Thirty of these are needed a year. The part closes the back of a small LED lamp, carries its circuit board and is the only place by which the lamp is held.

Datum: the rear rim of the lamp's housing, 24 mm in diameter.
- Housing: female thread M21 x 1, from the rim to 9 mm inside.
- Board: 18 mm diameter; its back must sit 7 mm inside the rim, square to the axis. Solder joints on the back need a space 13 mm wide and 2.5 mm deep.
- Bracket: a split plastic collar, bore 16.05 mm, that grips from 2 to 11 mm outside the rim.
- Cable: 4 mm, through a gland with an M8 thread 6 mm long, outside the collar.
- Heat from the board: about 0.5 W, to be led away.

The cap links four round interfaces, so it is turned from 6061, which also takes the board's heat. The neck and its thread are cut first; the piece is then held by the neck for the nose.

A flange 24 mm across and 2 mm thick seats on the rim. Outside it, the 16 mm neck is 9 mm long, the full width of the collar. Inside, the nose reaches 7 mm in and ends in a flat face for the board. A recess 14 mm wide and 3 mm deep clears the solder joints, and leaves a ring 2 mm wide under the board for glue and heat.

The M21 x 1 thread is 5 mm long. Between it and the flange is a 2 mm relief, so that the flange can seat fully. The M8 thread for the gland runs through the neck, and its bore is also the way for the leads.

The part in FreeCAD (millimetres):

```python
"""Light cap. Screws into the body, carries the LED board on its nose and the gland in its neck; z = 0 is its shoulder."""

import FreeCAD as App
import Part
from FreeCAD import Vector

UP = Vector(0, 0, 1)
LIGHT_D = 24
LIGHT_THREAD = 21
NECK_D = 16
NECK_L = 9
CAP_T = 2
CAP_THREAD_L = 7
CAP_RECESS = (14, 3)
GLAND_THREAD = 8


def half_section(outline):
    points = [Vector(d / 2, 0, z) for d, z in outline]
    return Part.Face(Part.makePolygon(points + points[:1]))


def turned(outline):
    """Revolves an outline of (diameter, z) about z."""
    return half_section(outline).revolve(Vector(0, 0, 0), UP, 360)


top, nose = CAP_T + NECK_L, -CAP_THREAD_L
part = turned([(CAP_RECESS[0], nose), (LIGHT_THREAD - 1.4, nose), (LIGHT_THREAD, nose + 0.7), (LIGHT_THREAD, -2), (LIGHT_THREAD - 1.6, -2), (LIGHT_THREAD - 1.6, 0), (LIGHT_D, 0), (LIGHT_D, CAP_T),
               (NECK_D, CAP_T), (NECK_D, top - 0.4), (NECK_D - 0.8, top), (GLAND_THREAD, top), (GLAND_THREAD, nose + CAP_RECESS[1]), (CAP_RECESS[0], nose + CAP_RECESS[1])])

result = part
Part.show(result)
```
